Both rear arms of a folding quadcopter twist about one level line across the hull. One part is to carry both hinges; the datum is the middle of that line. On each side a knuckle turns 177° against a face 33.3 mm out. Its 3.95 mm pin is clipped 20.4 mm out. An 8.4 mm spring, 8.6 mm long, presses a hexagonal cam, 9 mm across flats, outward with 75 N; the cam's back lies 30.4 mm out and moves 1.1 mm. The knuckle's oval stop peg, 4.6 × 7.7 mm, sweeps below the axis on a 9 mm radius, from 1.5° below level behind to 1.5° below level in front, with three 1.4 mm leads inside. A battery, 37.5 mm wide, slides through between the hinges, its top at +14.3 mm. The hull offers four screw bosses at ±25.8 mm across, ±16.6 mm fore and aft and -13.5 mm high. Each of its flanks, whose inside lies 30.9 mm out at that height, has a notch for the face, 26.6 mm wide there and widening upward by 3° a side to the rim at +14.6 mm. A small board is screwed on at +20 mm, ±11.5 mm across and 10.2 mm aft. Each rotor lifts 6.5 N, 133 mm out and 57 mm aft. 20,000 are needed yearly.

The two thrusts bend the hinges in opposite senses, so the shortest path is straight across, from one hinge to the other. A 1.4 mm plate bridges the battery, with two ribs that stand 8.4 mm above its underside. If the bridge takes the whole 0.69 N·m that is left inside the screws, its ribs see about 13 MPa, which suits PA6-GF30.

Each pin sits in a barrel, 12.4 mm across, at the foot of an open-topped box with 1.6 mm side walls that hangs from the bridge beside the battery. A hexagonal pocket in its outer end guides the cam, and a round bore behind it holds the spring. An arc-shaped slot in the face takes the peg and ends the twist at both stops.

The mould parts under the bridge, and a slide on each side forms face, pocket and slot. The edges of the faces lean 3°, so that they drop into their notches in the hull without rubbing. Inside corners round the boxes and ribs have a 0.6 mm radius. A window on each side lets the motor leads rise, and two bosses carry the board.

The part in build123d (millimetres):

```python
"""Twist seat. The brief's datum, the middle of the twist axis, lies at (0, 65, 31); x runs across, y aft and z up."""

import math
from build123d import *

WALL = 1.5  # plates beside the battery
THIN = 1.3  # thin walls, such as the rims of the faces
DRAFT = 1.0
BORE_DRAFT = 0.6  # ribs, bosses and pockets
SHUT_DRAFT = 3  # edges of notches, where a mould's halves shut on each other
CORNER_R = 0.6
PLAY = 0.1
CLEAR_D = 2.4
WELL_D = 4.6
SMALL_BOSS_D = 3.6
SMALL_PILOT_D = 1.4
SEAM = [(-16.5, 50), (48, 45.6), (110, 45.6)]  # (y, z) between hull and back cover
PIN_HEAD_H = 1
PIN_BORE = 4.1
RUNNING = 0.15  # play of a greased cam in a moulding
CLIP_D = 7
CAM_AF, CAM_H = 9, 2
RAMP = 0.029  # mm of lift a degree: helical flanks of 26 degrees at the middle of a hinge cam's teeth
HINGE_CAM = dict(teeth=[(15, 2.6, 4.3), (195, 2.6, 4.3)], crest=3, flank=65)  # for the arms' other hinges, fold and swing, which this part does not carry
TWIST_CAM = dict(teeth=[(0, 3.4, 4.35), (180, 2.2, 3.15)], crest=52, flank=45)  # two tracks, which repeat only after a whole turn
FOLD_RANGE = 117
TWIST_RANGE = 177
FOLD_CREST, TWIST_CREST, SWING_CREST = FOLD_RANGE / 2, TWIST_RANGE / 2, 30  # from the open stop
FOLD_LIFT, TWIST_LIFT, SWING_LIFT = (RAMP * (crest - cam["crest"]) for cam, crest in ((HINGE_CAM, FOLD_CREST), (TWIST_CAM, TWIST_CREST), (HINGE_CAM, SWING_CREST)))
FOLD_PAIR, TWIST_PAIR, SWING_PAIR = (2 * (CAM_H + RAMP * cam["flank"]) - lift for cam, lift in ((HINGE_CAM, FOLD_LIFT), (TWIST_CAM, TWIST_LIFT), (HINGE_CAM, SWING_LIFT)))
TWIST_FLOOR = 1.4
HINGE_SPRING_L = 8.6
TWIST_GRIP = TWIST_FLOOR + HINGE_SPRING_L + TWIST_PAIR + THIN
REAR_PIVOT = (45, 65)
TWIST_Z = 31
KNUCKLE_X = (33.4, 38.3)
PEG_R = 9
PEG_SPAN = 20
PEG_D = 4.6
SEAT_FACE_X, SEAT_W, SEAT_FLANGE_W, SEAT_SILL_Z = KNUCKLE_X[0] - PLAY, 26.4, 32.4, 17.5
SEAT_FLANGE_X = (29.3, 30.9)  # at the sill; it lies against the flank
SEAT_SCREWS = [(25.8, REAR_PIVOT[1] + side * 16.6) for side in (-1, 1)]
HANGER_W, HANGER_WALL = 12.4, 1.6  # the box that carries each barrel
BRIDGE_SPAN = (19.2, 21.2, 52.6, 77.8)  # (half width under it, half width over it, y, y) of the seat's plate over the battery
SEAT_RIBS, SEAT_RIB_Z = [(59.5, 25.8), (70.5, 22.6)], 54  # (y, half width)
LEAD_WINDOW = (21.6, 27.2, 54, 57.8)  # the rear motor leads rise here
COMPASS_BOARD_Z = 51
COMPASS_SCREW = (11.5, 75.2)
CUT = Mode.SUBTRACT
FAR = 150


def lean(height, draft=DRAFT):
    return abs(height) * math.tan(math.radians(draft))


def polar(radius, angle, at=(0, 0)):
    return at[0] + radius * math.cos(math.radians(angle)), at[1] + radius * math.sin(math.radians(angle))


def pairs(points):
    """Each point and its twin on the right side."""
    return [(side * x, y) for x, y in points for side in (1, -1)]


def rectangle(x0, x1, y0, y1):
    return [(x0, y0), (x1, y0), (x1, y1), (x0, y1)]


def hexagon(across_flats, turn=0):
    return [polar(across_flats / math.sqrt(3), turn + 60 * k) for k in range(6)]


def inset(outline, by):
    """The outline with each side moved inward."""
    ring = [Vector(*p) for p in outline]
    sense = math.copysign(1, sum(a.cross(b).Z for a, b in zip(ring, ring[1:] + ring[:1])))
    normals = [Vector(0, 0, sense).cross(b - a).normalized() for a, b in zip(ring, ring[1:] + ring[:1])]
    return [tuple(p + (m + n) * (by / (1 + m.dot(n))))[:2] for p, m, n in zip(ring, normals[-1:] + normals, normals)]


def faceted(levels):
    """A solid with flat facets through levels of (z, outline)."""
    rings = [[Vector(x, y, z) for x, y in outline] for z, outline in levels]
    facets = [rings[0], rings[-1]]
    for low, high in zip(rings, rings[1:]):
        for a, b, c, d in zip(low, low[1:] + low[:1], high[1:] + high[:1], high):
            if abs((b - a).cross(c - a).normalized().dot(d - a)) < 1e-8:
                facets.append([a, b, c, d])
            else:
                facets += [[a, b, c], [a, c, d]] if a.X + b.X > 0 else [[a, b, d], [b, c, d]]
    return Solid(Shell([Face(Wire.make_polygon(corners)) for corners in facets])).fix()


def prism(outline, z0, z1, draft=DRAFT):
    """The outline at z0, narrowing toward z1; a negative draft widens it."""
    return faceted([(z0, outline), (z1, inset(outline, lean(z1 - z0, draft)))])


def post(d, z0, z1, draft=BORE_DRAFT, at=(0, 0)):
    """A round post of diameter d at z0, narrowing toward z1; a negative draft widens it."""
    base = Plane((*at, z0), x_dir=(1, 0, 0), z_dir=(0, 0, z1 - z0))
    return Solid.make_cone(d / 2, d / 2 - lean(z1 - z0, draft), abs(z1 - z0), base) if draft else Solid.make_cylinder(d / 2, abs(z1 - z0), base)


def posts(d, z0, z1, places, draft=BORE_DRAFT):
    return [post(d, z0, z1, draft, at) for at in places]


def across_y(outline, y0=-FAR, y1=FAR):
    """An outline in (x, z), drawn out from y0 to y1."""
    return Solid.extrude(Face(Wire.make_polygon([(x, y0, z) for x, z in outline])), (0, y1 - y0, 0))


def both_sides(*solids):
    return [twin for solid in solids for twin in (solid, solid.mirror(Plane.YZ))]


def cam_pocket(floor_z, mouth_z, turn=0, play=PLAY):
    return prism(hexagon(CAM_AF + play, turn), floor_z, mouth_z, -BORE_DRAFT)


def spring_pocket(cam_z, lift, mouth_z, floor_z):
    """A hexagon for the sliding cam, whose back lies at cam_z and rises by lift, and a round bore behind it for the spring."""
    step_z = cam_z + math.copysign(lift + 3 * PLAY, floor_z - cam_z)
    return [cam_pocket(step_z, mouth_z, play=RUNNING), post(CAM_AF, step_z, floor_z)]


def below_top(solid):
    """Its edges, but for those round its highest face."""
    return solid.edges() - solid.faces().sort_by(Axis.Z)[-1].edges()


def rounded_tub(solid, radius):
    """The solid with all edges rounded but those of its top."""
    return solid.fillet(radius, below_top(solid))


def inside_corners(edges, where=lambda middle: True):
    """Those of the edges that lie in an inside corner, and whose middle is where asked."""
    return [edge for edge in edges if where(edge @ 0.5) and edge.is_interior]


def rounded_plate(outline, radius, z0, z1):
    with BuildPart() as plate:
        with BuildSketch(Plane.XY.offset(z0)) as plan:
            Polygon(*outline, align=None)
            fillet(plan.vertices(), radius)
        extrude(amount=z1 - z0, dir=(0, 0, 1))
    return plate.part


TWIST_FRAME = Location(Plane((0, REAR_PIVOT[1], TWIST_Z), x_dir=(0, 1, 0), z_dir=(1, 0, 0)))
TWIST_HEAD_X = KNUCKLE_X[1] - PIN_HEAD_H
TWIST_CAM_X = TWIST_HEAD_X - THIN
PEG_ANGLE = (TWIST_RANGE - 180) / 2


def twist_holes():
    """Cam pocket, spring bore, pin hole and peg slot of the left twist hinge."""
    floor, slack = TWIST_HEAD_X - TWIST_GRIP, 2 * PLAY
    over = PEG_SPAN / 2 - math.degrees(slack / PEG_R)
    with BuildPart() as slot:
        with BuildSketch(Plane.XY.offset(SEAT_FLANGE_X[1])):
            SlotArc(Edge.make_three_point_arc(*(polar(PEG_R, angle) for angle in (PEG_ANGLE + over, -90, PEG_ANGLE - over - TWIST_RANGE))), PEG_D + 2 * slack)
        extrude(amount=SEAT_FACE_X + 1 - SEAT_FLANGE_X[1])
    holes = [*spring_pocket(TWIST_CAM_X - TWIST_PAIR, TWIST_LIFT, SEAT_FACE_X + 1, floor + TWIST_FLOOR), post(PIN_BORE, floor - 0.5, floor + TWIST_FLOOR, 0), slot.part]
    return [hole.moved(TWIST_FRAME) for hole in holes]


def seat_hollows():
    """What is open from above on the left: the hanger's box and the two screw wells."""
    y, w, top = REAR_PIVOT[1], HANGER_W / 2 - HANGER_WALL, SEAT_RIB_Z
    box = rectangle(TWIST_HEAD_X - TWIST_GRIP + TWIST_FLOOR, SEAT_FACE_X - 2.2, y - w, y + w)
    return [rounded_tub(prism(box, TWIST_Z + HANGER_W / 2, top, -BORE_DRAFT), CORNER_R), *posts(WELL_D, SEAT_SILL_Z + THIN, top, SEAT_SCREWS, -BORE_DRAFT)]


y, low, top, (x0, x1), floor = REAR_PIVOT[1], SEAT_SILL_Z, SEAM[-1][1], SEAT_FLANGE_X, TWIST_HEAD_X - TWIST_GRIP
(under, over, front, rear), r = BRIDGE_SPAN, HANGER_W / 2

def flank(z):
    """Plan of a face with its two rims and flanges."""
    out, inward = lean(z - low), lean(z - low, BORE_DRAFT)
    w, rim, tip = SEAT_W / 2 + lean(z - low, SHUT_DRAFT), SEAT_W / 2 - THIN - inward, SEAT_FLANGE_W / 2 + inward
    half = [(SEAT_FACE_X, w), (x1 + out, w), (x1 + out, tip), (x0 - inward, tip), (x0 - inward, rim), (SEAT_FACE_X - 1.6 - inward, rim)]
    return z, [(x, y + v) for x, v in half] + [(x, y - v) for x, v in reversed(half)]

hanger = lambda z: (z, rectangle(floor - 1, SEAT_FACE_X - 1, y - r - lean(z - TWIST_Z, BORE_DRAFT), y + r + lean(z - TWIST_Z, BORE_DRAFT)))
clip_face = [(floor - lean(z - low, BORE_DRAFT) + lean(TWIST_Z + CLIP_D / 2 - low, BORE_DRAFT), z) for z in (low, top)]
(wx, wy0), (_, wy1) = SEAT_SCREWS
with BuildPart() as side:
    add([faceted([hanger(TWIST_Z), hanger(top)]), post(HANGER_W, floor - 1, SEAT_FACE_X - 1, 0).moved(TWIST_FRAME)])
    add(across_y([(0, low), *clip_face, (0, top)]), mode=CUT)
    add(faceted([flank(low), flank(top)]))
    add(prism([(under, front), (wx - 2.5, wy0), (x1, wy0 + 1), (x1, y - 12.5), (x1 + 1.5, y - 12.5), (x1 + 1.5, y + 12.5), (x1, y + 12.5), (x1, wy1 - 1), (wx - 2.5, wy1), (under, rear)], top, top - WALL, BORE_DRAFT))
    fillet(inside_corners(side.edges(), lambda at: abs(at.Y - y) < SEAT_W / 2 - THIN), CORNER_R)  # round the hanger and behind the face
    add(posts(WELL_D + 2.2, low, top, SEAT_SCREWS, -BORE_DRAFT))
    add([prism(rectangle(wx, x0 + 0.5, v - 0.7, v + 0.7), low, top, -BORE_DRAFT) for v in (wy0 + 1.6, wy1 - 1.6)])  # webs from the wells to the flanges
with BuildPart() as bridge:
    add(prism(rectangle(-over, over, front, rear), top, top + 1.4))
    add([prism(rectangle(-reach, reach, v - 0.85, v + 0.85), top, SEAT_RIB_Z) for v, reach in SEAT_RIBS])
    fillet(inside_corners(bridge.edges().filter_by(Axis.X)), CORNER_R)
with BuildPart() as seat:
    add([*both_sides(side.part), bridge.part])
    add(posts(SMALL_BOSS_D, COMPASS_BOARD_Z, top + 1, pairs([COMPASS_SCREW]), -BORE_DRAFT))
    add(posts(SMALL_PILOT_D, COMPASS_BOARD_Z, COMPASS_BOARD_Z - 4.6, pairs([COMPASS_SCREW])), mode=CUT)
    add(both_sides(*seat_hollows(), *posts(CLEAR_D, low, low + THIN, SEAT_SCREWS, 0), rounded_plate(rectangle(*LEAD_WINDOW), 1.2, top - WALL, top)), mode=CUT)
    add(both_sides(*twist_holes()), mode=CUT)

result = seat.part
```
